- Job: keep spray and rinse water out of a drone's body where an arm tube passes through its wall.
- Tube: 30 mm outside, anodised aluminium, square to the wall. It doesn't move in use.
- Wall: the hole is 30 mm, with no clearance to speak of. From the tube's axis the outer face leans back by 2 degrees downward and 0.7 degrees upward.
- Room: two upright ribs on the wall, one each side of the tube, leave 51 mm between them.
- It is slid along the tube from its free end by hand, and has to stay put by itself.
- Pesticide, fertiliser, sun, 0 to 40 °C.
- 12,000 a year.

Nothing may be screwed or glued here, so the seal has to grip the tube and lean on the wall by its own spring. EPDM stands up to sun and water-based chemicals, and is pressed in a simple two-part mould.

The boot is a cup, 50 mm across and 12 mm long, which passes between the ribs. Its inner sleeve has a 28.4 mm bore, so it is stretched by 1.6 mm on the tube and holds its place. Both ends of the bore are bevelled to start it on the tube.

An outer skirt, 3 mm thick, meets the wall. The sleeve stops 2 mm short of the wall, so only the skirt touches. A groove between the two lets the skirt tilt and follow the wall's two slopes when the boot is pushed home.

The part in build123d (millimetres):

```python
"""Arm boot."""

from build123d import *

TUBE_D = 30
BOOT_D = 50
BOOT_L = 12
ADD = Mode.ADD


def turned(profile, way=Plane.XY, mode=ADD):
    """Revolves a profile of (radius, height) about the normal of way, into the part being built."""
    section = Face(Wire.make_polygon([(r, 0, z) for r, z in profile]))
    add(way * Solid.revolve(section, 360, Axis.Z), mode=mode)


outer, inner = BOOT_D / 2, TUBE_D / 2 - 0.8
with BuildPart() as boot:
    turned([(outer - 3, 0), (outer, 0), (outer - 0.5, BOOT_L - 3), (outer - 3, BOOT_L), (inner + 1, BOOT_L), (inner, BOOT_L - 1), (inner, 3.2), (inner + 1, 2), (inner + 2.5, 2),
            (inner + 3, BOOT_L - 3), (outer - 4.5, BOOT_L - 3), (outer - 3.4, BOOT_L - 4.2)])

result = boot.part
```
